Twelve M10 × 45 screws on a 90 mm circle clamp a cast aluminium wrist housing to the steel output of a robot's reducer. Each pulls with 48 kN, and friction alone must carry 3.35 kN m at peak. Under their 16 mm heads the aluminium would yield; it shouldn't see more than about 150 MPa.

Design what goes between heads and housing. The seat is a milled face 110 mm across with a 60 mm hole in its middle, through which drive shafts pass. Two 10.2 mm dowel holes, centred on its outer edge, cut into it. The housing's web is 18 mm thick there, and the reducer's threads want at least 15 mm of screw. The place is dry and closed. One robot takes one set; we build 400 robots a year.

A single head bears on about 106 mm², which means 450 MPa. Separate washers can't grow past 20 mm, where they reach the seat's outer edge, and that still means 220 MPa. One common ring uses the whole seat.

It is 109 mm outside and 64 inside, which fits the milled face and stays clear of the shafts. Less chamfers and holes, it bears on about 4,600 mm²: 12 × 48,000 / 4,600 = 125 MPa on the aluminium.

The ring must be thick enough to spread the load between the heads, yet leave thread. At 10 mm, the screw has 45 − 10 − 18 = 17 mm in the reducer. The full preload then gives 12 × 48 × 0.15 × 0.045 = 3.9 kN m of friction.

Heat-treated 42CrMo4 stands the pressure under the heads. Turned from tube, little metal is wasted. The twelve 11 mm holes are drilled in a jig, and the ring is blackened.

CAD program (CadQuery, mm):

```python
"""Carrier washer."""

import cadquery as cq

CLEAR = {3: 3.4, 4: 4.5, 5: 5.5, 6: 6.6, 8: 9, 10: 11, 12: 13.5, 16: 17.5, 24: 25}
CARRIER_RING = (64, 109, 10)  # one steel washer under all screws of the A4 carrier, on a milled seat: 125 MPa on the aluminium, and 3.9 kN m by friction
REDUCER = {
    "A4": ((160, -56, 40), (196, 16), (24, 180, 8), (130, -56, 54, 50), (12, 90, 10)),
}


def make_carrier_washer():
    bore, outside, thickness = CARRIER_RING
    count, circle, screw = REDUCER["A4"][4]
    return (
        cq.Workplane("XY")
        .circle(outside / 2)
        .circle(bore / 2)
        .extrude(thickness)
        .edges("%CIRCLE")
        .chamfer(0.5)
        .faces(">Z")
        .workplane(origin=(0, 0, 0))
        .polarArray(circle / 2, 180 / count, 360, count)
        .hole(CLEAR[screw])
    )


result = make_carrier_washer()
```
